In a robot's wrist this housing tilts ±125° about the bend axis (y) and carries the tool drive along x; from the point where the axes cross, the bend reducer seats at y = 97 and the tool reducer at x = 168, each with a 164 mm pilot, a 200 mm flange and sixteen M8 on a 91 mm radius. Opposite the bend reducer it runs on a 115 mm bearing behind a 120 mm shaft seal, inside it mitre gears run in oil, and a gear cartridge of 100 mm diameter seats at x = 100, its 130 mm flange held by four M6 on a 58 mm radius. For setting the axes' zeros, a gauge holder is screwed to a seat at y = 107 by two M6 at x = 138 and 154, and a gauge pin in the fork finds a notch in the rim at x = -106, y = 131. It turns between fork faces at y = -80 and y = 133, passes 2.7 kN m, and in an overrun a buffer strikes it with 50 kN, 91 mm from the bend axis; yearly need is 400.

The part is two crossing barrels with one oil room, so I cast it in sand with cores, in A356 because it hangs at the far end of the arm. All bearing, seal and reducer seats are then milled.

Its end faces lie at y = -77 and 131, which leaves 3 and 2 mm to the fork. To fit that width, the bend reducer's flange sits 34 mm deep inside a skirt with an 8.5 mm wall.

The neck towards the tool stays slim so that it can swing far between the fork's arms. It is about 147 mm across where the buffer strikes, round a 100 mm bore. The weakest section lies just beyond, at x = 100, where the bore opens to 132 mm for the cartridge's flange and the neck is 147.6 mm across. Taking the whole lever, 50 kN × 91 mm = 4.6 kN m on the 114 cm³ left there gives 40 MPa, so the buffer crushes and the housing doesn't. Beyond the neck it flares to the 200 mm of the tool reducer.

The part in build123d (millimetres):

```python
"""Swing housing."""

import math
from functools import cache
from typing import NamedTuple
from build123d import *

FLANGE_REACH = 230
STOCK = 4  # machining stock on castings
LEAD = 0.8  # lead-in chamfers
PITCH = {3: 0.5, 4: 0.7, 5: 0.8, 6: 1, 8: 1.25, 10: 1.5, 12: 1.75, 16: 2, 20: 2.5, 24: 3}
POINT, JIG_POINT = math.tan(math.radians(20)), math.tan(math.radians(31))  # the cone of a carbide drill and of a large twist drill, per radius
HOLDER_W = 22
HOLDER_BOLTS = [(0, 0), (-16, 0)]
CHEEK_IN = 133
CHEEK_OUT = 160
SWING_R, SWING_Y = 110, -77
NOSE_RIBS = [(-56, 73), (-70, 61)]  # behind the A6 flange: place and height
TOOL_T = 26
SLEEVE_D = 100
SLEEVE_FLANGE_D = 130
SLEEVE_SEAT = 100


class Holes(NamedTuple):
    """Holes that go in against the plane's normal. kind: drill, notch, flat, ream, bore or tap; depth is the full diameter's, or the thread's."""
    plane: Plane
    spots: list
    d: float
    depth: float
    kind: str = "drill"
    pitch: float = 0
    drilled: float = 0  # a tapped hole's drilled depth, where it goes on
    reach: float = 0  # how high other metal stands beside it
    above: float = 0  # cast skin over the plane

    @property
    def lead(self):
        return self.pitch or PITCH[self.d]

    @property
    def core_d(self):
        return round(self.d - self.lead, 1)

    @property
    def core_depth(self):
        return self.drilled or self.depth + 3 * self.lead


class Seat(NamedTuple):
    """A milled face, bore or pocket: size is a diameter or (width, height, corner radius). Metal stands above the plane and, with rim, only so far in from the outline."""
    plane: Plane
    size: object
    depth: float = 0
    above: float = 0
    rim: float = 0
    lead: float = 0
    island: float = 0
    reach: float = 0


class Reducer(NamedTuple):
    """A cycloidal reducer on its mounting face, output upward: pilot and flange radius, depth behind the face, and heights of flange, collar and output."""
    pilot: float
    flange: float
    back: float
    thick: float
    collar: float
    out: float
    bolt_r: float
    bolts: int
    bolt_d: float
    crank_r: float = 0


HAND = Reducer(82, 100, 30, 16, 26, 36, 91, 16, 8)


def facing(way, x=0, y=0, z=0):
    """The plane through a point that looks along an axis, such as "-y"."""
    normal = [(way[1] == axis) * (1 if way[0] == "+" else -1) for axis in "xyz"]
    return Plane((x, y, z), x_dir=(0, 1, 0) if way[1] == "x" else (1, 0, 0), z_dir=normal)


def polar(r, angle, across=0):
    c, s = math.cos(math.radians(angle)), math.sin(math.radians(angle))
    return r * c - across * s, r * s + across * c


def circle_of(r, count, start=0):
    return [polar(r, start + 360 * k / count) for k in range(count)]


def radial(plane, r, angle, height):
    """The plane that touches a cylinder about the given plane's normal."""
    out = plane.from_local_coords((*polar(1, angle), 0)) - plane.origin
    return Plane(plane.from_local_coords((*polar(r, angle), height)), x_dir=plane.z_dir, z_dir=out)


def beside(plane, u, v, turn=0):
    return Plane(plane.location * Pos(u, v) * Rot(0, 0, turn))


def outline(corners):
    """A face from corners (u, v), each with its radius if it is round."""
    with BuildSketch() as sketch:
        add(Face(Wire.make_polygon([corner[:2] for corner in corners])))
        for corner in corners:
            if len(corner) > 2:
                fillet(sketch.vertices().sort_by_distance((*corner[:2], 0))[0], corner[2])
    return sketch.face()


def figure(size, grow=0):
    """A circle, or a rectangle (width, height, corner radius)."""
    with BuildSketch() as sketch:
        if not isinstance(size, tuple):
            Circle(size / 2 + grow)
        elif size[1] == 2 * size[2]:
            SlotOverall(size[0] + 2 * grow, size[1] + 2 * grow)
        else:
            RectangleRounded(size[0] + 2 * grow, size[1] + 2 * grow, size[2] + grow)
    return sketch.face()


def prism(shape, low, high, plane=Plane.XY, mode=Mode.ADD):
    """Extrudes a face, or a figure's size, between two heights over the plane."""
    face = shape if isinstance(shape, Face) else figure(shape)
    return extrude(plane.offset(low) * face, amount=high - low, dir=plane.z_dir, mode=mode)


def drafted(size, root, tip, plane=Plane.XY, mode=Mode.ADD, draft=2):
    """A boss or pocket that has its size at the tip and grows toward its root."""
    grow = abs(tip - root) * math.tan(math.radians(draft))
    return loft([plane.offset(root) * figure(size, grow), plane.offset(tip) * figure(size)], ruled=True, mode=mode)


def turned(profile, plane=Plane.XY, mode=Mode.ADD, arc=360):
    """Revolves corners (r, z) about the plane's normal."""
    return revolve(plane * (Plane.XZ * outline(profile)), Axis(plane.origin, plane.z_dir), arc, mode=mode)


def band(r0, r1, z0, z1):
    return [(r0, z0), (r1, z0), (r1, z1), (r0, z1)]


def blend(builder, radius):
    """Fillets the seam that the last feature made."""
    fillet(builder.edges(Select.NEW), radius)


def machine(*features):
    """Cuts seats and holes from the part that is being built."""
    cuts = []
    for f in features:
        if isinstance(f, Holes):
            r = f.d / 2
            profile = [(0, f.above + 1), (r, f.above + 1), (r, -f.depth)]
            if f.kind == "tap":
                profile += [(f.core_d / 2, -f.depth), (f.core_d / 2, -f.core_depth)]
            elif f.kind == "ream":
                profile += [(r - 0.15, -f.depth), (r - 0.15, -f.depth - (1 if f.d <= 25 else 0.5))]
            profile.append((0, profile[-1][1] - (f.kind not in ("flat", "bore")) * profile[-1][0] * (POINT if f.d <= 25 and f.kind != "notch" else JIG_POINT)))
            hole = turned(profile, mode=Mode.PRIVATE)
            cuts += [f.plane * Pos(*spot) * hole for spot in f.spots]
        elif isinstance(f.size, tuple):
            cuts.append(prism(f.size, -f.depth, f.above + 1, f.plane, Mode.PRIVATE))
        else:
            r, top = f.size / 2, f.above + 1
            mouth = [(r, -f.lead), (r + f.lead, 0), (r + f.lead, top)] if f.lead else [(r, top)]
            cuts.append(turned([(f.island / 2, top), (f.island / 2, -f.depth), (r, -f.depth), *mouth], f.plane, Mode.PRIVATE))
    if cuts:
        add(cuts, mode=Mode.SUBTRACT)


def faced(plane, size, hole=0, stock=STOCK, reach=0):
    """A cast face that is milled, round an opening of diameter hole."""
    return Seat(plane, size, above=stock, rim=(size - hole) / 2 if hole else 0, reach=reach)


def bored(plane, d, depth, hole=None, reach=0):
    """A cored bore that is milled to size; with hole, its floor too, round an opening of that diameter."""
    wall = Seat(plane, d, depth, rim=STOCK, lead=LEAD, reach=reach)
    return [wall] if hole is None else [wall, faced(plane.offset(-depth), d - STOCK, hole, reach=depth)]


def cored(plane, d, depth, floor=True):
    """Leaves the room of a bore in a casting, less its stock."""
    prism(d - 2 * STOCK, -depth + STOCK * floor, STOCK + 1, plane, Mode.SUBTRACT)


def oil_port(plane, wall):
    """M16 x 1.5, for a DIN 906 plug."""
    return Holes(plane, [(0, 0)], 16, 15, "tap", 1.5, wall)


def gauge_notch(plane, d=8):
    """The cone of a drill's point."""
    return Holes(plane, [(0, 0)], d, 0.4, "notch")


def holder_threads(plane):
    return Holes(plane, HOLDER_BOLTS, 6, 12, "tap")


def case_bolts(reducer):
    return circle_of(reducer.bolt_r, reducer.bolts, 180 / reducer.bolts)


SLEEVE_BOLTS = circle_of(58, 4)
A5_CASE_Y, A6_CASE_X = CHEEK_IN - HAND.out, FLANGE_REACH - TOOL_T - HAND.out
CHEEK = facing("+y", y=CHEEK_OUT)
FORK_GAUGE = beside(CHEEK.offset(-2), 4 - SWING_R, 0)


def sleeve_seat(apex, deep):
    seat = apex.offset(SLEEVE_SEAT)
    return [*bored(seat, SLEEVE_D, 44), Holes(seat, SLEEVE_BOLTS, 6, 12, "tap", reach=deep)]


def swing_nose(end, grow=0):
    """The profile of the swing housing's neck and flange, along A6."""
    return [(0, 0), (71 + grow, 0), (74 + grow, 108, 20), (HAND.flange + grow, 153 - grow, 8), (HAND.flange + grow, end), (0, end)]


A5_CASE, A6_CASE = facing("+y", y=A5_CASE_Y), facing("+x", A6_CASE_X)
SWING_RIM, SWING_SIDE, NOSE_APEX = facing("+y", y=CHEEK_IN - 2), facing("-y", y=SWING_Y), facing("+x")
SUPPORT_BEARING, BEND_SEAL, SUPPORT_NOSE = (90, 115, 13), (SLEEVE_D, 120, 8), 53  # the bearing runs in the gears' oil, behind the seal
HAND_POCKET = HAND.back + 1
SWING_PORT, SWING_GAUGE = facing("-z", 0, -42, -74.5), radial(A6_CASE, HAND.flange + 7, 0, -14)
SKIRT = SWING_RIM.origin.Y - A5_CASE_Y
SWING_CUTS = [
    faced(SWING_RIM, 2 * SWING_R + 16, 180), *bored(SWING_RIM, 2 * HAND.flange + 3, SKIRT, 150), *bored(A5_CASE, 2 * HAND.pilot, HAND_POCKET, 100),
    Holes(A5_CASE, case_bolts(HAND), 8, 16, "tap", reach=SKIRT),
    faced(beside(SWING_GAUGE, -2, 0), (60, 40, 10), reach=30), faced(SWING_SIDE, 170, 90), Seat(SWING_SIDE, BEND_SEAL[1], BEND_SEAL[2], rim=8, lead=LEAD),
    Seat(SWING_SIDE.offset(-BEND_SEAL[2]), SUPPORT_BEARING[1], -SWING_Y - BEND_SEAL[2] - SUPPORT_NOSE, rim=6, lead=0.5, reach=BEND_SEAL[2]),
    faced(A6_CASE, 220, 140), *bored(A6_CASE, 2 * HAND.pilot, HAND_POCKET, 120), Holes(A6_CASE, case_bolts(HAND), 8, 16, "tap", drilled=18.5),
    *bored(A6_CASE.offset(-HAND_POCKET), SLEEVE_FLANGE_D + 2, A6_CASE_X - HAND_POCKET - SLEEVE_SEAT, 88, reach=HAND_POCKET), *sleeve_seat(NOSE_APEX, A6_CASE_X - HAND_POCKET - SLEEVE_SEAT),
]
SWING_JIG = [holder_threads(SWING_GAUGE), gauge_notch(beside(SWING_RIM, FORK_GAUGE.origin.X, 0), 6), oil_port(SWING_PORT, 24)]


@cache
def swing_housing_casting():
    with BuildPart() as swing:
        rim = SWING_RIM.origin.Y + STOCK
        turned([(0, SWING_Y - STOCK), (73.5, SWING_Y - STOCK), (75, -7, 30), (SWING_R, 38, 36), (SWING_R, rim), (0, rim)], facing("+y"))
        turned(swing_nose(A6_CASE_X + STOCK), NOSE_APEX)
        blend(swing, 14)
        extrude(outline(band(A6_CASE_X - 42, A6_CASE_X - 1, 70, SWING_GAUGE.origin.Y + STOCK)), HOLDER_W / 2 + 2, both=True, taper=2)
        for y, top in NOSE_RIBS:
            for way in ("+z", "-z"):
                drafted((24, 8, 3), top - 24, top, facing(way, A6_CASE_X - 30, y), draft=3)
        cored(SWING_RIM, 2 * HAND.flange + 3, SKIRT)
        cored(A5_CASE, 2 * HAND.pilot, HAND_POCKET)
        turned([(0, -90), (53, -90), (53, -47), (57, -43), (57, 80), (0, 80)], facing("+y"), Mode.SUBTRACT)
        turned([(50, -10), (64, -2), (96, 40, 10), (96, 56, 5), (50, 56)], beside(facing("+y"), 0, 0, 55), Mode.SUBTRACT, 250)
        cored(A6_CASE, 2 * HAND.pilot, HAND_POCKET)
        cored(A6_CASE, SLEEVE_FLANGE_D + 2, A6_CASE_X - SLEEVE_SEAT)
        cored(A6_CASE, SLEEVE_D, A6_CASE_X, floor=False)
    return swing.part


with BuildPart() as swing:
    add(swing_housing_casting())
    machine(*SWING_CUTS, *SWING_JIG)

result = swing.part
```
